Design the rear end piece of an AC servo motor. Datum: joint face to the housing, on the shaft axis. Depths run rearward; y points to the connectors, and x to the right, seen from the shaft end.

- Housing: bore Ø92, four M5 at 45°, 135°, 225° and 315° on a 103 mm circle, Ø3 dowel at (43.5, −26.5).
- Sliding 6202 bearing (35 × 11) from 11 mm ahead of datum, then 2 mm for a spring washer; 232 N.
- Resolver Ø36.8 × 16 from 5 deep; M3 clamps on radius 22 at 30°, 150°, 270°.
- Lead sockets: M3 at (±30.3, −12), 17.5 deep. Earth lug: M4 at (0, −35), 13 deep.
- Leads pass at radius 30, between 48° and 102°, through a rubber grommet.
- Connectors at x ±15.5, 13.5 deep, seated at y 48.5: four M3 on a 19.8 square, Ø16 passage.
- Cover: 28 deep, M3 at (±43.5, ±26.5).

Water jets, 127 °C. Room: 110 mm square. 3,000 yearly.

So many seats and posts in one piece call for a casting. A380 is die-cast, with the die parting at the joint face, then turned from both sides and milled.

A 4 mm web divides the piece. Toward the rotor it carries the spigot and the bearing boss. Toward the cover it carries the resolver seat, Ø36.85, and six posts that end at the heights of the parts they hold. Three ribs stiffen the web.

The room behind the web is 87 mm wide and drawn in at the corners, which leaves solid metal for the cover's screws and pockets for the M5 heads. The outside has 0.75° of draft and the room 1.8°.

The connector side is milled flat after casting. Its wall is about 7.5 mm thick, so the M3 holes stay blind and need no seal. A curved window, 13 mm wide, lets the leads through the web.

The model, in FreeCAD:

```python
"""Rear shield.

The origin is the brief's datum, and z runs toward the shaft end, so the brief's depths are negative here.
A station (..._Z, and the third number of SOCKET_AT) is measured from the motor's mounting face, 113 mm ahead of the datum.
"""

import math
import FreeCAD as App
import Part
from FreeCAD import Vector

FLANGE_T = 14
EDGE = 0.5
BODY_W = 97
BODY_CORNER_D = 118
GROOVE_AT = 22
GROOVE_W = 8
GROOVE_DEPTH = 1
GROOVE_SLOPE = 0.4
GROOVE_R = 0.4
HOUSING_L = 99
SEAM = 0.3
SHIELD_L = 28
SHIELD_DRAFT = 0.75  # the die wants this much on the outside
HOUSING_Z = -FLANGE_T
SHIELD_Z = HOUSING_Z - HOUSING_L
REAR_REGISTER_D = 92
SPIGOT_L = 4.5
SPIGOT_PLAY = 0.02
SPIGOT_WALL = 3.5
RING_GROOVE_W = 2
RING_GROOVE_DEPTH = 1.15
RING_AT = 2.2
REAR_PCD = 103
SCREW_SEAT = 5.5
SCREW_HOLE_D = 5.5
COVER_SCREWS = [(x, y) for x in (-43.5, 43.5) for y in (-26.5, 26.5)]
REAR_DOWEL_AT = (43.5, -26.5)  # in the solid corner of the rear shield, 3 mm from the sealed room
DOWEL_SLIP_D = 3.1
DOWEL_DEPTH = 4.5
COVER_TAP = (3, 0.5, 7, 9)
BASE_TAP = (3, 0.5, 5.5, 6.3)
CLAMP_TAP = (3, 0.5, 8.5, 10.5)
EARTH_TAP = (4, 0.7, 8, 10.5)
STOCK = 0.5
CORE_DRAFT = 1.8
CAST_R = 1.5
ROOT_R = 0.6
WEB_T = 4
RIB_T = 3
CAVITY_W = 87
CAVITY_TOP = 41
CAVITY_CORNER = [(43.5, 20.5), (37, 25), (26, 36)]
SCREW_POCKET = (17, 9.5)
BOSS_D = 43
BOSS_H = 10.5
BOSS_HOLE_D = 26
SEAT_H = 7
SHIELD_RIBS = 3
SHIELD_RIB_H = 6
WINDOW_R = 32
WINDOW_W = 13
WINDOW_ARC = (46, 88)
WINDOW_DRAFT = 5
POST_D = 7
CLAMP_R = 22
EARTH_POST_D = 8
EARTH_AT = (0, -35)
EARTH_H = 13
REAR_BEARING = (15, 35, 11, 21.4, 22, 6)
REAR_BEARING_Z = -102
WAVE_ROOM = 2
RESOLVER_L = 16
RESOLVER_SEAT_D = 36.85
RESOLVER_Z = -118
RESOLVER_END_Z = RESOLVER_Z - RESOLVER_L
CLAMP_GAP = 0.2  # the resolver stands proud of the posts, so that the washers bear on it
SOCKET_AT = (38.3, 1, -131.5)  # the middle of its mouth
SOCKET_EAR = (8, 13, 2)  # its screw lies this far inward and this far behind the mouth; thickness
RECEPTACLE_Z = -126.5
RECEPTACLE_PITCH = 31
BASE_HOLES = 19.8
LEAD_HOLE_D = 16
ORIGIN = Vector(0, 0, 0)
X_AXIS = Vector(1, 0, 0)
Z_AXIS = Vector(0, 0, 1)


def polar(r, degrees):
    return (r * math.cos(math.radians(degrees)), r * math.sin(math.radians(degrees)))


def lean(depth, degrees=CORE_DRAFT):
    return depth * math.tan(math.radians(degrees))


CORNERS = (45, 135, 225, 315)
REAR_SCREWS = [polar(REAR_PCD / 2, a) for a in CORNERS]
CLAMP_SCREWS = [polar(CLAMP_R, a) for a in (30, 150, 270)]
RECEPTACLES_X = (-RECEPTACLE_PITCH / 2, RECEPTACLE_PITCH / 2)
BASE_SCREWS = [(x * BASE_HOLES / 2, y * BASE_HOLES / 2) for x in (-1, 1) for y in (-1, 1)]
SOCKET_SCREWS = [(side * (SOCKET_AT[0] - SOCKET_EAR[0]), SOCKET_AT[1] - SOCKET_EAR[1]) for side in (1, -1)]
COVER_INSET = lean(SHIELD_L, SHIELD_DRAFT)
BEARING_FLOOR = REAR_BEARING_Z - REAR_BEARING[2] - WAVE_ROOM - SHIELD_Z
RESOLVER_FLOOR = RESOLVER_Z - SHIELD_Z
WEB_BACK = STOCK - WEB_T


def path(corners, closed=True):
    """The edges through (point, radius) corners; a radius other than 0 rounds a corner."""
    bends = []
    for i, (point, r) in enumerate(corners):
        if not r:
            bends.append([point])
            continue
        back = (corners[i - 1][0] - point).normalize()
        ahead = (corners[(i + 1) % len(corners)][0] - point).normalize()
        half = back.getAngle(ahead) / 2
        reach = r / math.tan(half)
        middle = point + (back + ahead).normalize() * (r / math.sin(half) - r)
        bends.append([point + back * reach, middle, point + ahead * reach])
    edges = []
    for i, bend in enumerate(bends):
        if len(bend) == 3:
            edges.append(Part.Arc(*bend).toShape())
        if closed or i + 1 < len(bends):
            edges.append(Part.makeLine(bend[-1], bends[(i + 1) % len(bends)][0]))
    return edges


def lofted(first, first_z, last, last_z):
    """A ruled solid between two flat outlines, each at its own height."""
    return Part.makeLoft([first.translated(Vector(0, 0, first_z)), last.translated(Vector(0, 0, last_z))], True, True)


def turned(points):
    """A solid of revolution about z from (radius, z) corners; a third number rounds a corner."""
    corners = [(Vector(point[0], 0, point[1]), point[2] if len(point) > 2 else 0) for point in points]
    return Part.Face(Part.Wire(path(corners))).revolve(ORIGIN, Z_AXIS, 360)


def drilled(d, depth):
    """A blind hole down from z = 0, with the point of a carbide drill."""
    return turned([(0, 0), (d / 2, 0), (d / 2, -depth), (0, -depth - lean(d / 2, 20))])


def tapped(d, pitch, thread, depth):
    """A blind tapped hole down from z = 0."""
    core = (d - pitch) / 2
    return turned([(0, 0), (d / 2, 0), (d / 2, -thread), (core, -thread), (core, -depth), (0, -depth - lean(core, 20))])


def halfway(edge):
    return edge.valueAt(edge.getParameterByLength(edge.Length / 2))


def inside_corners(part):
    """The edges at which two faces meet in a sharp notch."""
    notches = []
    for edge in part.Edges:
        faces = part.ancestorsOfType(edge, Part.Face)
        if len(faces) != 2:
            continue
        point = halfway(edge)
        a, b = [face.normalAt(*face.Surface.parameter(point)).normalize() for face in faces]
        # Off a notch, a step along one face's normal and against the other's ends in the metal
        if a.cross(b).Length > 0.4 and part.isInside(point + (b - a) * 0.01, 1e-6, False):
            notches.append(edge)
    return notches


def underside(z):
    """Places a hole that is drilled toward +z from the face at z."""
    return lambda x, y: App.Placement(Vector(x, y, z), App.Rotation(X_AXIS, 180))


def body_outline(inset, top):
    """The body's section: a square with round corners and two shallow grooves in each of its left and right sides."""
    half = BODY_W / 2 - inset
    floor, mouth = half - GROOVE_DEPTH, GROOVE_W / 2 + GROOVE_SLOPE / 2 + inset
    corner = BODY_CORNER_D / 2 - inset
    side, across = math.sqrt(corner**2 - half**2), math.sqrt(corner**2 - top**2)

    def bow(a, b):
        return Part.Arc(a, (a + b).normalize() * corner, b).toShape()

    right = [(Vector(half, -side, 0), 0)]
    for at in (-GROOVE_AT, GROOVE_AT):
        for x, y in [(half, -mouth), (floor, GROOVE_SLOPE - mouth), (floor, mouth - GROOVE_SLOPE), (half, mouth)]:
            right.append((Vector(x, at + y, 0), GROOVE_R))
    right.append((Vector(half, side, 0), 0))
    left = [(Vector(-point.x, point.y, 0), r) for point, r in reversed(right)]
    top_right, top_left = Vector(across, top, 0), Vector(-across, top, 0)
    low_left, low_right = Vector(-side, -half, 0), Vector(side, -half, 0)
    return Part.Wire([
        *path(right, closed=False),
        bow(right[-1][0], top_right), Part.makeLine(top_right, top_left), bow(top_left, left[0][0]),
        *path(left, closed=False),
        bow(left[-1][0], low_left), Part.makeLine(low_left, low_right), bow(low_right, right[0][0]),
    ])


def spigot(register, face, way):
    """The turned outline of a spigot that stands on the face at z, from its root to its tip, and that of its O-ring groove."""
    r, tip = (register - SPIGOT_PLAY) / 2, face + way * SPIGOT_L
    floor = register / 2 - RING_GROOVE_DEPTH
    near, far = (face + way * (RING_AT + s * RING_GROOVE_W / 2) for s in (-1, 1))
    return [(r, face), (r, tip - way * EDGE), (r - EDGE, tip)], [(floor, near), (r + 1, near), (r + 1, far), (floor, far)]


def cavity_outline(inset, corner_r=CAST_R + 1, top=CAVITY_TOP):
    """The section of the resolver's room, round the screw towers and the cover's bosses."""
    tower = CAVITY_CORNER[-1][0]
    right = [(tower, -CAVITY_W / 2), *[(x, -y) for x, y in reversed(CAVITY_CORNER)], *CAVITY_CORNER, (tower, top)]
    points = [Vector(x, y, 0) for x, y in [*right, *[(-x, y) for x, y in reversed(right)]]]
    corners = []
    for i, point in enumerate(points):
        before = (point - points[i - 1]).normalize()
        after = (points[(i + 1) % len(points)] - point).normalize()
        corners.append((point + (after - before) * (inset / before.cross(after).z), corner_r))
    return Part.Wire(path(corners))


def rib_outline(inset):
    """The section of the rib on the +x side."""
    middle, half_l, half_t = (BOSS_D + CAVITY_W) / 4, (CAVITY_W - BOSS_D) / 4 + 2 - inset, RIB_T / 2 - inset
    corners = [(middle - half_l, -half_t), (middle + half_l, -half_t), (middle + half_l, half_t), (middle - half_l, half_t)]
    return Part.Wire(path([(Vector(x, y, 0), 0) for x, y in corners]))


def window_outline(grow):
    """The section of the window for the leads: a slot along an arc."""
    r = WINDOW_W / 2 + grow
    start, end = WINDOW_ARC[0], WINDOW_ARC[0] + WINDOW_ARC[1]

    def at(radius, degrees):
        return Vector(*polar(radius, degrees), 0)

    outer, inner, middle = WINDOW_R + r, WINDOW_R - r, (start + end) / 2
    return Part.Wire([
        Part.Arc(at(outer, start), at(outer, middle), at(outer, end)).toShape(),
        Part.Arc(at(outer, end), at(WINDOW_R, end) + at(r, end + 90), at(inner, end)).toShape(),
        Part.Arc(at(inner, end), at(inner, middle), at(inner, start)).toShape(),
        Part.Arc(at(inner, start), at(WINDOW_R, start) + at(r, start - 90), at(outer, start)).toShape(),
    ])


def pocket_outline(grow):
    """The section of a screw pocket on the +x side: a slot across the radius."""
    x, y, r = REAR_PCD / 2, (SCREW_POCKET[0] - SCREW_POCKET[1]) / 2, SCREW_POCKET[1] / 2 + grow
    return Part.Wire([
        Part.makeLine(Vector(x + r, -y, 0), Vector(x + r, y, 0)),
        Part.Arc(Vector(x + r, y, 0), Vector(x, y + r, 0), Vector(x - r, y, 0)).toShape(),
        Part.makeLine(Vector(x - r, y, 0), Vector(x - r, -y, 0)),
        Part.Arc(Vector(x - r, -y, 0), Vector(x, -y - r, 0), Vector(x + r, -y, 0)).toShape(),
    ])


SHIELD_BEARING_BORE = [(REAR_BEARING[1] / 2 + EDGE, BOSS_H), (REAR_BEARING[1] / 2, BOSS_H - EDGE), (REAR_BEARING[1] / 2, BEARING_FLOOR), (BOSS_HOLE_D / 2, BEARING_FLOOR)]
SEAT_END = RESOLVER_FLOOR - SEAT_H
POST_END = RESOLVER_END_Z + CLAMP_GAP - SHIELD_Z
SOCKET_POST_END = SOCKET_AT[2] + SOCKET_EAR[2] / 2 - SHIELD_Z
POSTS = [*[(at, POST_D, POST_END, CLAMP_TAP) for at in CLAMP_SCREWS], *[(at, POST_D, SOCKET_POST_END, CLAMP_TAP) for at in SOCKET_SCREWS],
         (EARTH_AT, EARTH_POST_D, -EARTH_H, EARTH_TAP)]


def shield_casting():
    back, tip, rim = -SHIELD_L - STOCK, SPIGOT_L + STOCK, REAR_REGISTER_D / 2 - SPIGOT_WALL
    casting = lofted(body_outline(-lean(STOCK, SHIELD_DRAFT), BODY_W / 2 + 1.5 * STOCK), STOCK,
                     body_outline(lean(-back, SHIELD_DRAFT), BODY_W / 2 + STOCK / 2), back)
    room = lofted(cavity_outline(0), back, cavity_outline(lean(WEB_BACK - back)), WEB_BACK)
    room = room.makeFillet(CAST_R, [e for e in room.Edges if e.CenterOfMass.z > WEB_BACK - 0.01])
    casting = casting.cut(room)
    # Toward the rotor: spigot and bearing boss
    root = REAR_REGISTER_D / 2 + 1.5 * STOCK
    casting = casting.fuse(turned([
        (0, 0), (root, 0), (root, STOCK), (REAR_REGISTER_D / 2 + STOCK, tip), (rim, tip), (rim - lean(SPIGOT_L, 4), STOCK, 1),
        (BOSS_D / 2 + lean(BOSS_H), STOCK, CAST_R), (BOSS_D / 2, BOSS_H + STOCK), (0, BOSS_H + STOCK)])).removeSplitter()
    # Toward the cover: resolver seat, posts and ribs
    cones = []
    for at, d, end in [((0, 0), BOSS_D, SEAT_END), *[(at, d, end - STOCK) for at, d, end, _ in POSTS]]:
        cones.append(Part.makeCone(d / 2, d / 2 + lean(WEB_BACK - end), WEB_BACK - end, Vector(*at, end)))
    cones[0] = cones[0].rotated(ORIGIN, Z_AXIS, 30)  # the seat's seam edge lies inside a post
    rib = lofted(rib_outline(0), WEB_BACK, rib_outline(lean(SHIELD_RIB_H, 3)), WEB_BACK - SHIELD_RIB_H)
    ribs = [rib.rotated(ORIGIN, Z_AXIS, 180 + 90 * i) for i in range(SHIELD_RIBS)]
    casting = casting.multiFuse(cones + ribs).removeSplitter()
    # Cored: window for the leads, screw pockets, both bores
    window_depth = WEB_T + CAST_R
    casting = casting.cut(lofted(window_outline(0), STOCK, window_outline(lean(window_depth, WINDOW_DRAFT)), STOCK - window_depth))
    pocket = lofted(pocket_outline(0), -SCREW_SEAT, pocket_outline(lean(-back - SCREW_SEAT, 1.5)), back)
    for a in CORNERS:
        casting = casting.cut(pocket.rotated(ORIGIN, Z_AXIS, a))
    for x, y in REAR_SCREWS:
        casting = casting.cut(Part.makeCone(SCREW_HOLE_D / 2 + 0.3, SCREW_HOLE_D / 2, SCREW_SEAT + STOCK, Vector(x, y, -SCREW_SEAT)))
    bearing, seat, floor = REAR_BEARING[1] / 2 - STOCK, RESOLVER_SEAT_D / 2 - STOCK, BEARING_FLOOR + STOCK
    casting = casting.cut(turned([
        (0, BOSS_H + STOCK), (bearing, BOSS_H + STOCK), (bearing - lean(BOSS_H - floor, 3), floor, STOCK), (BOSS_HOLE_D / 2, floor),
        (BOSS_HOLE_D / 2 + lean(4, 5), RESOLVER_FLOOR - STOCK), (seat - lean(SEAT_H, 4), RESOLVER_FLOOR - STOCK, STOCK),
        (seat, SEAT_END), (0, SEAT_END)]))
    notches = [edge for edge in inside_corners(casting) if math.hypot(halfway(edge).x, halfway(edge).y) < CAVITY_W / 2]
    return casting.makeFillet(ROOT_R, notches)


root, groove = spigot(REAR_REGISTER_D, 0, 1)
rim, far, seat = REAR_REGISTER_D / 2 - SPIGOT_WALL - 1, BODY_CORNER_D, RESOLVER_SEAT_D / 2
corner, rear_corner = BODY_CORNER_D / 2, BODY_CORNER_D / 2 - COVER_INSET
shield = shield_casting()
# Turned from the front: joint face, spigot and bearing seat
shield = shield.cut(turned([(far, -SEAM - 1), (corner + 1, -SEAM - 1), (corner - SEAM, 0), *root, (rim, SPIGOT_L), (rim, SPIGOT_L + 1), (far, SPIGOT_L + 1)]))
shield = shield.cut(turned(groove))
shield = shield.cut(turned([(0, BOSS_H + 1), (BOSS_D, BOSS_H + 1), (BOSS_D, BOSS_H), *SHIELD_BEARING_BORE, (0, BEARING_FLOOR)]))
# Turned from the back: cover face and resolver seat
shield = shield.cut(turned([(0, -SHIELD_L), (rear_corner - SEAM, -SHIELD_L), (rear_corner + 1, SEAM + 1 - SHIELD_L), (rear_corner + 1, -SHIELD_L - 1), (0, -SHIELD_L - 1)]))
shield = shield.cut(turned([(0, RESOLVER_FLOOR), (seat, RESOLVER_FLOOR), (seat, POST_END + EDGE), (seat + 1, POST_END - 1.5), (0, POST_END - 1.5)]))
# Milled: the posts' ends, and the holes along the axis
for at, _, end, tap in POSTS:
    shield = shield.cut(Part.makeCylinder(EARTH_POST_D / 2 + 1, 1, Vector(*at, end - 1)))
    shield = shield.cut(tapped(*tap).transformed(underside(end)(*at).toMatrix()))
for at in COVER_SCREWS:
    shield = shield.cut(tapped(*COVER_TAP).transformed(underside(-SHIELD_L)(*at).toMatrix()))
shield = shield.cut(drilled(DOWEL_SLIP_D, DOWEL_DEPTH).translated(Vector(*REAR_DOWEL_AT, 0)))
# Milled: the seat of the receptacles, with four M3 on a square of 19.8 for each
receptacle_z = RECEPTACLE_Z - SHIELD_Z
from_top = App.Rotation(X_AXIS, -90)
shield = shield.cut(Part.makeBox(far, 2, far, Vector(-far / 2, BODY_W / 2, receptacle_z - far / 2)))
for x in RECEPTACLES_X:
    lead_hole = turned([(0, 0), (LEAD_HOLE_D / 2 + EDGE, 0), (LEAD_HOLE_D / 2, -EDGE), (LEAD_HOLE_D / 2, CAVITY_TOP - BODY_W / 2 - 2),
                        (0, CAVITY_TOP - BODY_W / 2 - 2)])
    shield = shield.cut(lead_hole.transformed(App.Placement(Vector(x, BODY_W / 2, receptacle_z), from_top).toMatrix()))
    for dx, dz in BASE_SCREWS:
        place = App.Placement(Vector(x + dx, BODY_W / 2, receptacle_z + dz), from_top)
        shield = shield.cut(tapped(*BASE_TAP).transformed(place.toMatrix()))

result = shield
Part.show(result)
```
